This part closes the front of an upright plastic cable trough, 858 mm long and 80 wide, and is taken off by hand whenever a cable is added.

Sizes are from the middle of the trough's back, y across and z forward.

- Two rows of springy fingers end at z 87, which is where this part must stop. Their outer faces are at y ±34.4.
- Each finger has a barb with its crest at y ±37.4, z 76.6. The barb's underside slopes back to y ±34.4 at z 74.6.
- Below that, a sloping shoulder rises from the trough's side to z 73.3 at the finger.
- Two 6 × 6 mm sponge strips will be stuck inside, with their inner faces at y ±32.5 and their fronts at z 87. The fingers press on them to stop this part sliding down.
- On and off with 40 N at most, without tools.
- Flush with the trough's sides; no further forward than z 89.
- Flame class V-0, -5 to 50 °C, 4,000 a year.

Every need here is the same along the whole length, so one extruded section does the job, sawn to 858 mm. Rigid V-0 PVC suits the flame class.

The section is a flat front with two flanges, 15 mm deep overall and 80 wide, flush with the trough. Its inside face lies at z 87 on the finger tips. The flanges' inner faces at y ±38.5 leave 6 mm to the strips' required inner faces, so each strip sits squarely in a corner.

Each flange ends in a lip that turns inward to y ±34.6. That is 2.8 mm under the barb of a free finger and 0.2 clear of the finger itself. The lip's edge is fully round, 0.75 mm in radius, so it slides over the barb both ways. It also clears the sloping shoulder by 0.5 mm.

The wall is 1.5 mm, thin enough to bend as it is peeled from one end, so only a few fingers let go at a time.

The part in CadQuery (millimetres):

```python
"""Cover."""

import cadquery as cq

LENGTH = 858
WIDTH = 80
DEPTH = 87  # from the floor's back to the finger tips
WALL = 2.5
COVER_WALL = 1.5
COVER_H = 15
COVER_R = 1.25  # on the middle of the wall
LIP_GAP = 0.2  # to the neck of an unbent finger
STRIP = 6  # square
PRELOAD = 1.9  # the finger bends by most of it; the lip then still lies 1.3 under the barb
STRIP_Y = WIDTH / 2 - COVER_WALL - STRIP / 2
NECK_Y = STRIP_Y - STRIP / 2 + PRELOAD - WALL / 2  # on the middle of the wall
LIP_Y, LIP_Z = NECK_Y + (WALL + COVER_WALL) / 2 + LIP_GAP, DEPTH + 1.5 * COVER_WALL - COVER_H  # the centre of its round tip


def cover_section():
    """Half of the section, from the middle outward and back along the inside."""
    side, top, bottom = WIDTH / 2, DEPTH + COVER_WALL, LIP_Z - COVER_WALL / 2
    inner_side, inner_top, inner_bottom = side - COVER_WALL, top - COVER_WALL, bottom + COVER_WALL
    outer_r, inner_r = COVER_R + COVER_WALL / 2, COVER_R - COVER_WALL / 2
    return (
        cq.Workplane("YZ", origin=(-LENGTH / 2, 0, 0))
        .moveTo(0, top)
        .lineTo(side - outer_r, top)
        .tangentArcPoint((side, top - outer_r), relative=False)
        .lineTo(side, bottom + outer_r)
        .tangentArcPoint((side - outer_r, bottom), relative=False)
        .lineTo(LIP_Y, bottom)
        .tangentArcPoint((LIP_Y, inner_bottom), relative=False)
        .lineTo(inner_side - inner_r, inner_bottom)
        .tangentArcPoint((inner_side, inner_bottom + inner_r), relative=False)
        .lineTo(inner_side, inner_top - inner_r)
        .tangentArcPoint((inner_side - inner_r, inner_top), relative=False)
        .lineTo(0, inner_top)
        .close()
    )


cover = cover_section().extrude(LENGTH).mirror("XZ", union=True)

result = cover
```
